A balancing cylinder pulls on a 50 mm pin that spans a cast fork. The fork's inner faces are 80 mm apart and stay unmachined. Between them sits a sealed roller bearing, 50 x 80 x 40 mm, whose inner ring is about 60 mm across at its face.

The bearing must stay in the middle of the fork, and its outer ring and seals must turn freely as the arm swings through 135°. We need a part to fill each side, two per robot and 2,000 a year. It goes in by hand before the pin is pushed through. The pin takes the 40 kN pull; only small side forces reach this part. Expect oil and dust.

Half the free width is (80 - 40) / 2 = 20 mm. The fork's faces are raw castings, so I make the spacer 19.2 mm long. The 0.8 mm of play on each side takes up their scatter, down to a fork of 78.4 mm. At 80 mm the bearing can wander 0.8 mm either way, and each millimetre that the fork is cast wider adds 0.5 mm to that.

The outside is 58 mm, just inside the inner ring's edge, so the spacer touches that ring only and never rubs the seal. The bore is 50.2 mm, loose enough for the pin to slide through while the spacer is held in place by hand.

That leaves a wall of 3.9 mm, ample for small side forces. It is a plain ring, turned from C45 tube so that little is cut away, with its edges broken.

The model, in CadQuery:

```python
"""Crank spacer."""

import cadquery as cq

EDGE = 0.5
FORK = (315, 395)
PIN_D = 50
FORK_PLAY = 0.8  # a side: the fork stays as cast
BEARINGS = {"6004": (20, 42, 12), "6007": (35, 62, 14), "6010": (50, 80, 16), "61812": (60, 78, 10), "SL045010": (50, 80, 40)}

long = (FORK[1] - FORK[0] - BEARINGS["SL045010"][2]) / 2 - FORK_PLAY

result = (
    cq.Workplane("XY")
    .circle(58 / 2)
    .circle((PIN_D + 0.2) / 2)
    .extrude(long)
    .edges("%CIRCLE")
    .chamfer(EDGE)
)
```
